Design the bushing that closes the lower end of an air gripper's cylinder and guides its rod. Heights are from the cylinder's open end.

- Cylinder: 28 mm seat up to height 4.8, then a cone, then a 25.38 mm bore from 6.3 upward.
- A flat washer supports the bushing at height 3.6 and covers its lower face out from an 8.4 mm hole.
- Rod: 7.96 mm, sliding 9.1 mm.
- Bought O-rings: 22 x 2 mm to the bore, 8 x 2 mm to the rod.
- The piston must stop on the bushing at height 12.9.
- A 1.1 mm air passage enters the bore at height 11.7 and must stay open.
- Loads: 7 bar from above, 355 N from the piston, 400 N sideways from the rod.
- 800 a year.

The rod rubs here under side load, so the whole piece is phosphor bronze and needs no separate liner. It is turned, with register, outer groove and bore cut in one chucking so that they stay concentric.

A 27.85 mm flange, 1 mm thick, sits below the step with 0.2 mm to spare and keeps the bushing from being pushed in. The 25.32 mm body ends at height 10.4, below the air passage. From there a 13 mm nose rises to 12.9 and stops the piston, leaving a ring of space for the air.

The outer groove starts at height 6.4, just where the bore is straight, and squeezes its seal 20%. The rod seal sits in an 11.3 mm recess, 2.6 mm deep, squeezed 16%. It is open below, which makes it easy to cut and fit, and the washer closes it. Above it, 6.4 mm of 8 mm bore guides the rod.

CAD program (FreeCAD, mm):

```python
"""Rod bushing. Origin: the face on the washer."""

import FreeCAD as App
import Part
from FreeCAD import Vector

EDGE_BREAK, LEAD_IN = 0.3, 0.5
BLOCK_H = 36
BORE_D, END_WALL, STROKE = 25.4, 4, 9.1  # the bore is polished to Ra 0.3 after anodising
BORE_DEPTH = BLOCK_H - END_WALL
SEAT_D = 28
RING_MARGIN = 1.6
RING_T = 1.2
WASHER_T = 0.8
WASHER_Z = RING_MARGIN + RING_T
BUSHING_Z = WASHER_Z + WASHER_T
FLANGE_D, FLANGE_T = SEAT_D - 0.15, 1
BUSHING_D, BUSHING_BODY_H, BUSHING_BORE_D = BORE_D - 0.08, 6.8, 8  # anodising closes the block's bore by 0.025
BUSHING_GROOVE_D, BUSHING_GROOVE_W, BUSHING_GROOVE_Z = 22.2, 2.5, 2.8  # squeezes its seal 20%
GLAND_D, GLAND_DEPTH = 11.3, 2.6  # squeezes the rod seal 16%
PISTON_H = 6.5
BOSS_D, BOSS_H = 13, 3.5  # stop bosses on piston and bushing keep the passages open
PISTON_Z = BORE_DEPTH - BOSS_H - PISTON_H
BUSHING_H = PISTON_Z - STROKE - BUSHING_Z

r, bore = BUSHING_D / 2, BUSHING_BORE_D / 2
section = [
    (GLAND_D / 2 + EDGE_BREAK, 0),
    (FLANGE_D / 2 - EDGE_BREAK, 0),
    (FLANGE_D / 2, EDGE_BREAK),
    (FLANGE_D / 2, FLANGE_T),
    (r, FLANGE_T),
    (r, BUSHING_GROOVE_Z),
    (BUSHING_GROOVE_D / 2, BUSHING_GROOVE_Z),
    (BUSHING_GROOVE_D / 2, BUSHING_GROOVE_Z + BUSHING_GROOVE_W),
    (r, BUSHING_GROOVE_Z + BUSHING_GROOVE_W),
    (r, BUSHING_BODY_H - LEAD_IN),
    (r - LEAD_IN, BUSHING_BODY_H),
    (BOSS_D / 2, BUSHING_BODY_H),
    (BOSS_D / 2, BUSHING_H - EDGE_BREAK),
    (BOSS_D / 2 - EDGE_BREAK, BUSHING_H),
    (bore + EDGE_BREAK, BUSHING_H),
    (bore, BUSHING_H - EDGE_BREAK),
    (bore, GLAND_DEPTH),
    (GLAND_D / 2, GLAND_DEPTH),
    (GLAND_D / 2, EDGE_BREAK),
]
points = [Vector(x, 0, z) for x, z in section]
profile = Part.Face(Part.makePolygon(points + points[:1]))
bushing = profile.revolve(Vector(0, 0, 0), Vector(0, 0, 1), 360)

result = bushing
Part.show(result)
```
